Two of these end the shoulder travel of a robot arm, one at each end. In normal use a rubber tube takes the touch. In a full-speed overrun, of about 310 J, the pin must give way and spare the iron casting.

Measured outward from the casting's face:

- Socket: 20 mm H7, 32 mm deep, with an M8 thread in its floor, 17 mm deep.
- Rubber tube: 32 mm outside, 20 mm bore, 29 mm long, standing on the face. It must not creep off.
- The arm's pad strikes sideways, on everything from 17 mm outward, 104 mm from the joint's axis. The arm's own face passes 36 mm out.
- The motor can push with 1,250 N m; that alone must not bend the pin.
- A bent pin is changed from outside.
- 1,600 a year.

The pin has to bend, not snap, so it is turned from unhardened C45 and blackened.

It is 19.96 mm thick and fills the whole 32 mm socket. One M8 bolt along its axis holds it, so a bent pin comes out from the front. The bolt's head is sunk 8.5 mm, clear of the arm's face.

A collar 26 mm across and 3 mm thick keeps the rubber on. It is 3 mm lower than the rubber all round, so the rubber touches first.

The weakest loaded section is at the socket's mouth, with a 9 mm bore: (19.96³ − 9³) / 6 = 1,204 mm³. At a flow stress of about 520 MPa it yields fully at 626 N m. That is about 20 kN on the collar, and 37 kN once the contact moves in to 17 mm. The motor pushes with 1,250 / 0.104 = 12 kN. On the collar that may already bend the pin slightly; this and the energy taken are to be tested.

The part in CadQuery (millimetres):

```python
"""J2 stop pin."""

import cadquery as cq

LEAD_IN = 0.5
PLAY = 0.04
CLEAR = {3: 3.4, 4: 4.5, 5: 5.5, 6: 6.6, 8: 9, 10: 11, 12: 13.5, 16: 18}
SINK = {3: 6, 4: 8, 5: 9.5, 6: 11, 8: 14, 10: 17.5, 12: 20}  # counterbores

BUFFER = (32, 29)
STOP_PIN, BUFFER_SOCKET, BUFFER_COLLAR, BUFFER_HEADS = 20, 32, (26, 3), 23.5
BUFFER_END = BUFFER[1] + BUFFER_COLLAR[1]

result = (
    cq.Workplane("XY", origin=(0, 0, -BUFFER_SOCKET))
    .circle((STOP_PIN - PLAY) / 2)
    .extrude(BUFFER_SOCKET + BUFFER[1])
    .faces(">Z")
    .workplane()
    .circle(BUFFER_COLLAR[0] / 2)
    .extrude(BUFFER_COLLAR[1])
    .faces(">Z")
    .workplane()
    .cboreHole(CLEAR[8], SINK[8], BUFFER_END - BUFFER_HEADS)
    # a lead-in on each free end and mouth
    .faces("<Z or >Z")
    .edges()
    .chamfer(LEAD_IN)
)
```
